Each of four foot levers on a tyre changer works an air valve or the motor's switch. One design must serve all four places.

- Datum: centre of the 15 mm shaft on which it turns, 9 degrees down and, in two of the places, also 9 degrees up.
- Space along the shaft: 46.6 mm between spacers.
- The foot presses with up to 150 N, 124 mm ahead.
- The front plate, 70 to 73 mm ahead, has windows 48 mm wide. Their edges stop the lever 20.7 mm below the shaft's level and, depending on the place, 9 or 20.7 mm above it. The tread passes through from behind.
- Springs of 14 mm diameter push up 45 mm ahead and behind, 5 mm below the shaft's centre.
- Valves connect 27 mm below the shaft, by an M5 shoulder screw about 7 mm to one side or by a plunger.
- The switch's link takes an M5 screw 58 mm behind, 11 mm to the side.
- Wet, gritty shoes.
- 4,000 a year.

With 4,000 a year of one shape, a permanent mould pays, so I gravity die cast the pedal in A356 aluminium. It needs no coating against wet shoes.

The arm is 22 mm wide and 18 mm thick, which suits the window's stops. Its weakest section is at the front spring seat, 79 mm behind the foot's force, where 14 mm of depth remains: 150 x 79 / (22 x 14² / 6) = 16 MPa.

The tread is 45 x 92 mm, so it passes the window, and seven shallow grooves give grip. A pocket underneath leaves a 6 mm top and walls of about 5 mm, which avoids a heavy lump of metal. The hub is 46 mm wide and 26 mm thick round a 15.2 mm bore.

Two 16 mm recesses locate the springs. A heel below and a tail behind each have a cross thread, M5, so the same casting takes either screw. All faces have 2 degrees of draft or more from the middle parting plane. Only the bore and the threads are machined.

The model, in CadQuery:

```python
"""Pedal."""

from math import radians, tan
import cadquery as cq

PEDAL_THICK, PEDAL_HUB, PEDAL_REACH, HEEL, SPRING_ARM, TAIL = 18, 46, 170, 27, 45, 58
PEDAL_SHAFT = 15


def drafted(size, radius, place, height, draft):
    """A rounded block that narrows away from its place, upward or downward."""
    less = abs(height) * tan(radians(draft))
    wide = cq.Sketch().rect(*size).vertices().fillet(radius)
    narrow = cq.Sketch().rect(size[0] - 2 * less, size[1] - 2 * less).vertices().fillet(radius - less)
    return (
        cq.Workplane("XY")
        .placeSketch(wide, narrow.moved(cq.Location(cq.Vector(0, 0, height))))
        .loft(ruled=True)
        .translate(place)
    )


def pedal_casting():
    half, tread = PEDAL_THICK / 2, PEDAL_REACH - 46
    part = drafted((16, 14), 3, (0, 0, 0), -HEEL - 7, 2)
    for way in (-1, 1):
        part = part.union(drafted((45, 92), 4, (0, -tread, 0), way * half, 2))
        part = part.union(drafted((22, 148), 3, (0, -8, 0), way * half, 2))
        part = part.union(drafted((PEDAL_HUB, 28), 3, (0, 0, 0), way * 13, 2))

    pocket = drafted((35, 80), 4, (0, -tread, -half), PEDAL_THICK - 6, 4).faces(">Z").edges().fillet(2)
    spring_seats = (
        cq.Workplane("XY", origin=(0, 0, -half))
        .pushPoints([(0, -SPRING_ARM), (0, SPRING_ARM)])
        .circle(16 / 2)
        .extrude(4, taper=5)
    )
    part = part.cut(pocket).cut(spring_seats)

    groove = (
        cq.Workplane("YZ", origin=(0, -tread, half))
        .polyline([(1.5, -1.2), (3.5, 1), (-3.5, 1), (-1.5, -1.2)])
        .close()
        .extrude(25, both=True)
    )
    for n in range(-3, 4):
        part = part.cut(groove.translate((0, 11 * n, 0)))
    return part


shaft = cq.Workplane("YZ").circle((PEDAL_SHAFT + 0.2) / 2).extrude(PEDAL_HUB, both=True)
# for the screw that works switch or valve
screws = cq.Workplane("YZ").pushPoints([(TAIL, 0), (0, -HEEL)]).circle(5 / 2).extrude(20, both=True)

result = pedal_casting().cut(shaft).cut(screws)
```
